Each pole of an 800 A, 400 V knife switch sits in a two-part insulating case, 65 mm wide, 104 deep and 156 high, and this is the half left of the middle plane; eight a switch make 4,000 a year. From the rotor's axis (y back, z up) it carries the rotor's 44 mm journal in its side; rubber stops that slip over ribs at radius 29 to 32, from 83° to 157° and half a turn on; copper terminals 7.94 thick and 40 wide from z 52 to 74.75, whose 30 wide necks leave at top and bottom; arc chutes 43 wide with cheeks 24 x 23, 39 to 62 out, leaning 35° forward at the top and backward below; and insulated tie rods of 8 mm at (39, 48) and (-39, -48). The poles stand in two decks of four, one close behind the other. In the front deck a window frame of 41 x 56 enters the case's front, and a cover clips over it with 6 mm wide barbs, which catch 0.6 deep at y -39.9 at top and bottom. Arcs heat and pressurise the inside.

The case must insulate, resist flame and hold many seats in line, so it is injection moulded in glass-filled, flame-retardant nylon with 3 mm walls. It opens at the middle plane. Every seat is then drawn in one direction, most with 0.5° of draft, and even the openings in front and ends need no slides.

Apart from the window, the lower half repeats the upper one half a turn on, so both terminals and both chutes fit alike. The journal runs in a 44.3 bore. Recesses hold the chutes' cheeks with 0.2 play at the side. Raised channels wall the tie rods off from the contacts.

Three gas slots at each end lie on the side to which the chute leans, so hot gas leaves by the shortest way. Two pegs, 3 across and 4 long, stand on the joint and line up the other half. Their chamfered tips help them in.

CAD program (CadQuery, mm):

```python
"""Left shell."""

from math import cos, radians, sin, tan
import cadquery as cq

PLATE_5_16 = 7.94
DRAFT = 0.5
SHUT_OFF = 3
POLE_PITCH = 65
POLES = 4
DECK = 104
HALF_H, FLAT_H, SLOPE = 78, 63, 3
SHELL_WALL = 3
SHELL_FLOOR = POLE_PITCH / 2 - SHELL_WALL
POLE_RODS, ROD_CHANNEL = [(-39, -48), (39, 48)], 9
ROD_SLEEVE = (6.2, 8, POLES * POLE_PITCH - 0.3)  # bore, outside, length: it insulates a tie rod, and lines the shells up
SHELL_PEGS, SHELL_PEG = [(-38, -65), (38, 65)], (3, 4)
WINDOW = (42, 57)
JOURNAL_D = 44
STOP_ANGLE = 8
ROTOR_SWING = 60
STOP_H = 12
STOP_RIB = (29, 32)
CUSHION_END = 15
TAB_W = 40
TAB_NECK = 30
TAB_ROOT = 52
CHUTE_LEAN = 35
CHUTE_W = 40
CHEEK = (-12, 12, 39, 62)
CHEEK_T = 1.5
GAS_SLOTS = (-38.5, -30.5, -22.5)


def on_circle(r, angle, about=(0, 0)):
    return about[0] + r * cos(radians(angle)), about[1] + r * sin(radians(angle))


def symmetric(points):
    """The right half of an outline, and its mirror image."""
    return points + [(-u, z) for u, z in reversed(points)]


def at(x):
    """A workplane across the X axis, drawn in y, z."""
    return cq.Workplane("YZ", origin=(x, 0, 0))


def block(u0, u1, z0, z1, start, end, draft=0):
    """A rectangle extruded along X; with draft it narrows toward the end."""
    return at(start).center((u0 + u1) / 2, (z0 + z1) / 2).rect(u1 - u0, z1 - z0).extrude(end - start, taper=draft)


def turned(profile, place=(0, 0)):
    """A profile in (x, radius), revolved about a line along X through a place in y, z."""
    return cq.Workplane("XY", origin=(0, *place)).polyline(profile).close().revolve(360, (0, 0, 0), (1, 0, 0))


def drafted(r, height):
    """What the draft leaves of a radius at a height."""
    return r - height * tan(radians(DRAFT))


def both_ends(tool):
    """A feature above the axis, and the same half a turn on."""
    return tool.union(tool.rotate((0, 0, 0), (1, 0, 0), 180))


def shell_section(inset=0):
    u, z = DECK / 2 - inset, HALF_H - inset
    return symmetric([(u - SLOPE, -z), (u, -FLAT_H), (u, FLAT_H), (u - SLOPE, z)])


def shell_openings():
    """The window, which the front deck covers in the rear one, and at each end the way out for the terminal's neck, the gas slots and a catch. The cover's barbs take the foremost gas slot at the top and the catch at the bottom."""
    window = at(0).center(-DECK / 2, 0).rect(10, WINDOW[1] + 2.6).extrude(WINDOW[0] / 2 + 0.2, taper=SHUT_OFF)
    neck = block(-PLATE_5_16 / 2 - 0.85, PLATE_5_16 / 2 + 0.85, HALF_H - SHELL_WALL - 2, HALF_H + 3, 0, TAB_NECK / 2 + 0.2, SHUT_OFF)
    slots = at(0).pushPoints([(u, HALF_H - 1.5) for u in GAS_SLOTS]).rect(3.3, 6).extrude(12, taper=SHUT_OFF)
    catch = at(0).center(-GAS_SLOTS[0], HALF_H).rect(3.3, 2.4).extrude(4, taper=SHUT_OFF)
    return window.union(both_ends(neck.union(slots).union(catch)))


def stop_rib():
    """A curved rib with a bevelled foot, where the rotor's lugs don't sweep."""
    (r0, r1), bevel = STOP_RIB, 0.5
    foot, top = SHELL_FLOOR - bevel, SHELL_FLOOR - STOP_H
    ring = turned([
        (SHELL_FLOOR, r0 - bevel), (foot, r0), (top, drafted(r0, top - foot)),
        (top, drafted(r1, foot - top)), (foot, r1), (SHELL_FLOOR, r1 + bevel),
    ])
    start, end = ROTOR_SWING + STOP_ANGLE + CUSHION_END, 180 - STOP_ANGLE - CUSHION_END
    apex = on_circle(-bevel / sin(radians((end - start) / 2)), (start + end) / 2)
    wedge = (
        at(foot)
        .polyline([(0, 0), on_circle(2 * r1, start), on_circle(2 * r1, end)])
        .close()
        .extrude(top - foot, taper=DRAFT)
    )
    wedge_foot = (
        at(SHELL_FLOOR)
        .polyline([apex, on_circle(2 * r1, start, apex), on_circle(2 * r1, end, apex)])
        .close()
        .extrude(-bevel, taper=45)
    )
    return ring.intersect(wedge.union(wedge_foot))


def half_shell():
    """Half a pole case, parted at x = 0. Below the axis it is the same as above, half a turn on."""
    side, tab, cheek = POLE_PITCH / 2, PLATE_5_16 / 2 + 0.05, CHUTE_W / 2 + CHEEK_T
    (u0, u1, z0, z1), (rod_u, rod_z) = CHEEK, POLE_RODS[1]
    body = at(0).polyline(shell_section()).close().extrude(side, taper=DRAFT)
    body = body.cut(at(0).polyline(shell_section(SHELL_WALL)).close().extrude(SHELL_FLOOR, taper=DRAFT))

    # a channel on the wall shuts the tie rod off from the contacts
    r = (ROD_CHANNEL + 5) / 2
    channel = (
        at(SHELL_FLOOR)
        .moveTo(rod_u, rod_z - r)
        .lineTo(DECK / 2 - 1, rod_z - r)
        .lineTo(DECK / 2 - 1, rod_z + r)
        .lineTo(rod_u, rod_z + r)
        .threePointArc((rod_u - r, rod_z), (rod_u, rod_z - r))
        .close()
        .extrude(-SHELL_FLOOR, taper=DRAFT)
    )
    body = body.union(both_ends(channel))

    # seat of the terminal
    seat = block(-tab - 2.5, tab + 2.5, TAB_ROOT - 2.8, HALF_H - 1, SHELL_FLOOR, 10, DRAFT)
    recess = block(-tab - 0.1, tab + 0.1, TAB_ROOT - 0.15, HALF_H - SHELL_WALL, 10, TAB_W / 2 + 0.2, DRAFT)
    relief = block(1 - tab, tab - 1, TAB_ROOT + 1, HALF_H - SHELL_WALL - 1, TAB_W / 2, SHELL_FLOOR, DRAFT)
    body = body.union(both_ends(seat)).cut(both_ends(recess)).cut(both_ends(relief))

    # seat of the arc chute
    seat = (
        at(SHELL_FLOOR)
        .polyline(symmetric([(u1, z0 - 2.2), (u1 + 2.2, z0), (u1 + 2.2, z1), (u1, z1 + 2.2)]))
        .close()
        .extrude(cheek - 2 - SHELL_FLOOR, taper=DRAFT)
    )
    recess = block(u0 - 0.2, u1 + 0.2, z0 - 0.2, z1 + 0.2, cheek - 2, cheek + 0.2).edges("|X").fillet(1)
    relief = block(u0 + 1, u1 - 1, z0 + 1, z1 - 1, cheek, SHELL_FLOOR, DRAFT)
    seat, recess, relief = (both_ends(tool.rotate((0, 0, 0), (1, 0, 0), CHUTE_LEAN)) for tool in (seat, recess, relief))
    body = body.union(seat).cut(recess).cut(relief)

    # round the roots of the walls, channels and seats that stand on the floor
    body = body.edges().filter(lambda e: abs(e.Center().x - SHELL_FLOOR) < 0.01).fillet(0.5)

    rod_end = (DECK - ROD_CHANNEL) / 2 - SHELL_WALL - 0.1
    rod_slot = (
        at(0)
        .center((rod_u + rod_end) / 2, rod_z)
        .slot2D(rod_end - rod_u + ROD_CHANNEL, ROD_CHANNEL)
        .extrude(SHELL_FLOOR, taper=DRAFT)
    )
    body = body.cut(both_ends(rod_slot))

    # a curved rib carries the rotor's cushion, and a boss the peg; both have a bevelled foot
    boss_r, foot = (SHELL_PEG[0] + 3) / 2, SHELL_FLOOR - 0.5
    boss = turned(
        [(SHELL_FLOOR, 0), (SHELL_FLOOR, boss_r + 0.5), (foot, boss_r), (0, drafted(boss_r, foot)), (0, 0)],
        SHELL_PEGS[1],
    )
    body = body.union(both_ends(stop_rib())).union(both_ends(boss))

    sleeve_r, start = (ROD_SLEEVE[1] + 0.25) / 2, SHELL_FLOOR - 1
    sleeve = turned([(start, 0), (start, sleeve_r), (side, drafted(sleeve_r, side - start)), (side, 0)], POLE_RODS[1])
    journal = at(SHELL_FLOOR).circle((JOURNAL_D + 0.3) / 2).extrude(SHELL_WALL)
    return body.cut(both_ends(sleeve)).cut(journal).cut(shell_openings())


def make_left_shell():
    (d, length), bevel = SHELL_PEG, 0.5
    peg = turned(
        [
            (0, 0), (0, d / 2), (length - bevel, drafted(d / 2, length - bevel)),
            (length, drafted(d / 2, length) - bevel), (length, 0),
        ],
        SHELL_PEGS[1],
    )
    return half_shell().mirror("YZ").union(both_ends(peg))


result = make_left_shell()
```
